- End wall that holds a transformer winding in place while it is wound and then cast in resin.
- It sits on a rectangular glass-fibre tube, 21.4 x 19.4 mm outside with 1 mm corner radii, square to the tube's axis.
- The winding has 1,000 turns of 0.6 mm enamelled wire in seven layers, about 4.7 mm deep, between two such walls 100 mm apart.
- The resin block ends 3.5 mm beyond the winding; at least 1.5 mm of resin must cover this part's outer face.
- Room across the 19.4 mm side: 30 mm at most.
- It must insulate, and bond to epoxy.
- 6,000 a year.

The wall only has to hold the wire's side pressure until the resin sets, and after that it is part of the insulation. GPO-3 sheet does both and bonds to epoxy. I cut it as a flat profile, which needs no mould.

It is 1.5 mm thick, so 2 mm of the 3.5 mm at the coil's end is left for resin. The opening is 21.8 x 19.8 mm, which leaves 0.2 mm a side round the tube. At the tube's own 21.4 x 19.4 mm there would be no play: a tube slightly over size wouldn't go in, and there would be no room for glue. At 1.5 mm thick the flange can't square itself on the tube, so a jig holds it square and central while the glue sets.

The rim stands 5 mm proud of the tube all round, just over the seven layers' 4.7 mm. That makes the outside 31.4 x 29.4 mm, within the 30 mm limit. The outer corners have a 6 mm radius, the tube's 1 mm plus the rim, so the rim is equally high round the corners, where the wire turns.

The model, in OpenSCAD:

```openscad
// Coil flange.

$fn = 96;

CORE_T = 19;
CORE_LIMB = 17;
FORMER_PLAY = 0.4;
FORMER_WALL = 1;
FLANGE_T = 1.5;
FLANGE_PLAY = 0.4;  // across the tube, for its tolerance and the glue
WINDING_BUILD = 5;
FORMER = [CORE_T + FORMER_PLAY + 2 * FORMER_WALL, CORE_LIMB + FORMER_PLAY + 2 * FORMER_WALL];
WINDING = [FORMER[0] + 2 * WINDING_BUILD, FORMER[1] + 2 * WINDING_BUILD];
OPENING = [FORMER[0] + FLANGE_PLAY, FORMER[1] + FLANGE_PLAY];
eps = 0.01;

module rounded_rectangle(size, r) {
    offset(r = r)
        square([size[0] - 2 * r, size[1] - 2 * r], center = true);
}

rotate([90, 0, 90])
    difference() {
        linear_extrude(height = FLANGE_T)
            rounded_rectangle(WINDING, FORMER_WALL + WINDING_BUILD);
        translate([0, 0, -eps])
            linear_extrude(height = FLANGE_T + 2 * eps)
                rounded_rectangle(OPENING, FORMER_WALL + FLANGE_PLAY / 2);
    }
```
